A library robot's two drive wheels are sprung. Each wheel unit slides up and down on two upright posts, which also tie the lower and upper floor plates together. Heights count from the top of the lower plate.

- The upper plate's underside is at 131 mm. Both plates have a 6.6 mm hole on the post's axis.
- A sealed ball bush, 12 x 21 x 57 mm, runs on the post. Its foot moves between 12 and 32 mm.
- A rubber washer, 20 mm across and 3 mm thick, stops the bush's top at 89 mm and needs backing.
- A washer of 13 mm bore must be held with its underside at 3.5 mm, so that the wheel unit stays on the post before the plates are joined.
- A coil spring of 22.4 mm bore surrounds the upper part.
- Load: 10 N m of tilt and 75 N sideways.
- Dry indoor use; 240 a year.

The balls of the bush run directly on this post, so it needs a hard, round surface. I turn it from C45, induction harden the journal and grind it to 11.99 mm.

The journal is 92 mm long. There the post steps up to 20 mm, and the step backs the rubber washer 3 mm above the bush's highest point. The 20 mm part leaves 1.2 mm all round inside the spring.

At worst the bending is 10 + 75 x 0.131 / 4 = 12.5 N m. On a 12 mm section of 170 mm³ that is 74 MPa, low for this steel.

Both ends have M6 threads 16 mm deep, so one screw through each plate clamps the post between them. A groove 1.25 mm wide and 10 mm across starts 2.3 mm above the foot. Its E-clip carries the lower washer and keeps the wheel unit on. Both end rims have 0.5 mm chamfers.

The part in build123d (millimetres):

```python
"""Guide post. The clip in its foot keeps the wheel unit on it."""

from build123d import *

UP = (0, 0, 1)
DOWN = (0, 0, -1)
REAR = (1, 0, 0)
TRAIL = (0, 1, 0)
PITCH = {3: 0.5, 4: 0.7, 5: 0.8, 6: 1, 8: 1.25}
CORE = {3: 2.5, 4: 3.3, 5: 4.2, 6: 5, 8: 6.8}
FLOOR_Z = 54
DECK_Z = 190
DECK_T = 5
BAY_HIGH = DECK_Z - DECK_T - FLOOR_Z
WHEEL_D = 165
SLIDER_Z0 = -6.5
BOUNCE = 10
GUIDE_D = 12
GUIDE_PLAY = 0.01
POST_D = 20
POST_THREAD = 16
STOP_WASHER = 3
BUSH_LONG = 57
GUIDE_LONG = WHEEL_D / 2 + SLIDER_Z0 + BUSH_LONG + BOUNCE + STOP_WASHER - FLOOR_Z
CLIP_Z = 2.3
CLIP = (20, 10, 1.2)
CLIP_GROOVE = 1.25


def at(x, y, z, out=UP):
    """A place whose z points along out, and whose x lies as nearly rearward as it can."""
    out = Vector(out).normalized()
    along = Vector(TRAIL) if abs(out.X) > 0.95 else Vector(REAR)
    return Plane((x, y, z), x_dir=along - out * along.dot(out), z_dir=out).location


def each(places, inner):
    return [p * q for p in places for q in inner]


def rod(d, z0, z1, places=(Location(),), mode=Mode.ADD):
    with Locations(*each(places, [Pos(0, 0, (z0 + z1) / 2)])):
        Cylinder(d / 2, abs(z1 - z0), mode=mode)


def bore(places, d, depth, above=0):
    rod(d, -depth, above, places, Mode.SUBTRACT)


def tap(places, d, depth):
    """Blind threads, drilled three pitches deeper."""
    bore(places, d, depth)
    bore(places, CORE[d], depth + 3 * PITCH[d])


def ring(outer, inner, long):
    with BuildPart() as p:
        rod(outer, 0, long)
        rod(inner, 0, long, mode=Mode.SUBTRACT)
    return p.part


with BuildPart() as p:
    rod(GUIDE_D - GUIDE_PLAY, 0, GUIDE_LONG)
    rod(POST_D, GUIDE_LONG, BAY_HIGH)
    rims = p.edges().filter_by(GeomType.CIRCLE).sort_by(Axis.Z)
    chamfer([rims[0], rims[-1]], 0.5)
    add(Pos(0, 0, CLIP_Z) * ring(*CLIP[:2], CLIP_GROOVE), mode=Mode.SUBTRACT)
    tap([at(0, 0, BAY_HIGH), at(0, 0, 0, DOWN)], 6, POST_THREAD)

result = p.part
```
